- Top of a drone's hub: ties four arm roots together and carries avionics and canopy. 100 a year, outdoors.
- Datum: hub centre. Arms lie on the diagonals; u runs along an arm, v across it.
- Arm roots, 80 mm wide, take M5 screws at (u, v) = (180, ±28), (291.5, ±30), (305.5, ±12). A plate 76 mm below takes the opposite pull.
- 10 mm hinge pins at (323, 31) must come out upward.
- Harness plugs at u 99 to 136, 24 mm wide, must be reachable from above.
- Canopy lugs: M3 at (357, ±6).
- Four side walls: M4, 177 mm out, 45 mm either side of the middle.
- Avionics, M3, in x, y: (±42, ±22), (±85, 0), (±145, 0), (±40, 105), (±28, −125). An 18 mm cable way is needed at (0, −75).
- Each arm lifts 480 N at u = 1,000.
- The tumbler takes pieces up to 300 mm.

The arm's lift sets the thickness. About the outer screws it makes 480 x 0.70 = 336 N m, which the two plates take as a flat pull or push of 4.4 kN each. If the four outer screws carry it all, each bears 1.1 kN on 5 x 3 mm, or 74 MPa. That suits 3 mm 6061, which also gives the M3 threads six turns, so the avionics need no nuts.

I laser-cut a four-pointed star. Its tips are 96 mm wide, to cover the arm roots, and the sides are cut in between them, where nothing is fastened. Four 76 x 64 mm hatches lie over the harness plugs. The strips left between neighbouring hatches are over 80 mm wide.

An 11 mm hole lets each hinge pin out, and a 24 mm hole takes the cables with a grommet. The plate is too long for the tumbler, so a router breaks its edges by 0.3 mm before anodising.

CAD program (build123d, mm):

```python
"""Upper plate."""

from math import cos, radians, sin
from build123d import *

BOTH = (1, -1)
CLEAR = {3: 3.4, 4: 4.5, 5: 5.5, 6: 6.6}
ARM_ANGLES = (-45, 45, 135, 225)  # front right, rear right, rear left, front left
PLATE_T = 3
FRONT_CORNER, SIDE_CORNER = (133, 215), (209, 123)
TIP_R, TIP_HALF, TIP_FILLET, WAIST_FILLET = 364, 48, 10, 20
HATCH_R, HATCH_SIZE = 122, (76, 64)  # over each arm's plug
DECK_WAY_Y, GROMMET_D = -75, 24  # for the harness and its grommet
PIN_WAY_D = 11
WALL_NUT_X = 45
WALL_NUT_Y = 177
LUG_SCREW_X = 357
LUG_SCREW_Y = 6
HINGE_X = 323
HINGE_Y = 31
FORK_BOLTS = [(291.5, 30), (291.5, -30), (305.5, 12), (305.5, -12)]
INNER_BOLTS = [(180, 28), (180, -28)]
DAMPER_GRID = (84, 44)
DECK_UNITS = {"gnss": [(115, 0), (-115, 0)], "radio": [(0, 105)], "receiver": [(0, -125)]}
DECK_EARS = {"gnss": 60, "radio": 80, "receiver": 56}
CUT = Mode.SUBTRACT


def grid(size, z, centre=(0, 0)):
    return [(centre[0] + a * size[0] / 2, centre[1] + b * size[1] / 2, z) for a in BOTH for b in BOTH]


def on_arms(points, angles=ARM_ANGLES):
    """Points of an arm's plan, repeated at each arm."""
    return [(x * cos(radians(a)) - y * sin(radians(a)), x * sin(radians(a)) + y * cos(radians(a))) for a in angles for x, y in points]


def circles(points, d, mode=CUT):
    with Locations(*[p[:2] for p in points]):
        Circle(d / 2, mode=mode)


def outline(points, mode=Mode.ADD):
    turn = sum(a[0] * b[1] - a[1] * b[0] for a, b in zip(points, [*points[1:], points[0]]))
    Polygon(*(points if turn > 0 else points[::-1]), align=None, mode=mode)


def corners(sketch, points):
    return [min(sketch.vertices(), key=lambda v: (v.X - x) ** 2 + (v.Y - y) ** 2) for x, y in points]


def star(inset=0):
    """The plan of the hub."""
    tips = on_arms([(TIP_R, -TIP_HALF), (TIP_R, TIP_HALF)], [45])
    quarter = [SIDE_CORNER, *tips, FRONT_CORNER]
    half = [*quarter, *[(-x, y) for x, y in reversed(quarter)]]
    points = [*half, *[(-x, -y) for x, y in half]]
    with BuildSketch() as plan:
        outline(points)
        fillet(corners(plan, points[1::4] + points[2::4]), TIP_FILLET)
        fillet(corners(plan, points[0::4] + points[3::4]), WAIST_FILLET)
        if inset:
            offset(amount=-inset)
    return plan.sketch


def ear_points(centres, span):
    return [(x + s * span / 2, y) for x, y in centres for s in BOTH]


ROOT_BOLTS = FORK_BOLTS + INNER_BOLTS
WALL_ANGLES = (0, 90, 270, 180)  # the rear wall last
WALL_BOLTS = on_arms([(s * WALL_NUT_X, -WALL_NUT_Y) for s in BOTH], WALL_ANGLES)
LUG_BOLTS = [(LUG_SCREW_X, s * LUG_SCREW_Y) for s in BOTH]
DECK_BOLTS = [p for unit, centres in DECK_UNITS.items() for p in ear_points(centres, DECK_EARS[unit])]

with BuildPart() as plate:
    with BuildSketch():
        add(star())
        circles(on_arms(ROOT_BOLTS), CLEAR[5])
        circles(WALL_BOLTS, CLEAR[4])
        circles(on_arms(LUG_BOLTS) + DECK_BOLTS + grid(DAMPER_GRID, 0), 3)
        with PolarLocations(HATCH_R, 4, start_angle=45):
            RectangleRounded(*HATCH_SIZE, 12, mode=CUT)
        circles([(0, DECK_WAY_Y)], GROMMET_D)
        circles(on_arms([(HINGE_X, HINGE_Y)]), PIN_WAY_D)
    extrude(amount=PLATE_T)

result = plate.part
```
